Twenty carts a year each need one plain long side wall, which closes the frame and helps to carry the deck between wheels 1,776 mm apart. Measure from the middle of its length at axle height. The deck's underside is 154.5 mm up, and the frame's end walls have their outer faces at ±994 mm. A warning lamp sits outside at mid-length, 110 mm up, on an M16 neck 20 mm long with an 8 mm nut. The rail heads lie 100 mm below the axles; the wall must stay at least 30 mm above them. The worst load bends one side of the frame by about 3.9 kN m. The cart works in a dry, dusty hall.

A flat strip on edge is the cheapest stiff member here, so I cut it by laser from 6.35 mm S235 and weld it in. It is 1,988 mm long, flush with the outer faces of the end walls. It reaches from the deck down to 40 mm below the axles, 194.5 mm in all, which leaves 60 mm above the rail heads.

That depth makes it a real beam. Its section modulus is 6.35 x 194.5² / 6 = 40,000 mm³, which the lamp's hole at mid-length cuts to about 35,000 mm³ at the top edge, so if it carried the whole 3.9 kN m alone it would see about 111 MPa. The lamp needs one 16.5 mm hole. Its 20 mm neck leaves 13.6 mm inside, enough for the 8 mm nut.

CAD program (CadQuery, mm):

```python
"""Skirt."""

import cadquery as cq

T2 = 1.9
T6 = 6.35
CLEAR = {4: 4.5, 5: 5.5, 6: 6.6, 8: 9, 10: 11, 12: 13.5, 16: 16.5}  # clearance holes
SHIM_T = T2  # nominal shim between the drive's reducer and the plate above it
REDUCER_H = 80
DRIVE_PLATE_T = 12.6
BEAM_H = 60
BEAM_RISE = REDUCER_H + SHIM_T + DRIVE_PLATE_T
UNDER = BEAM_RISE + BEAM_H  # from an axle up to the underside of its top plate
HEM = 40  # from an axle down to the edge of the skirt
OVERHANG = 6
DECK_L = 2000
END_Y = DECK_L / 2 - OVERHANG
LAMP_RISE = 110


def wall_blank(length, hem=HEM):
    """An upright plate under a top plate; y = 0 is the height of the axles."""
    return (
        cq.Workplane("XY")
        .center(0, (UNDER - hem) / 2)
        .rect(length, hem + UNDER)
        .extrude(T6)
    )


result = wall_blank(2 * END_Y).cut(
    cq.Workplane("XY").center(0, LAMP_RISE).circle(CLEAR[16] / 2).extrude(T6)
)
```
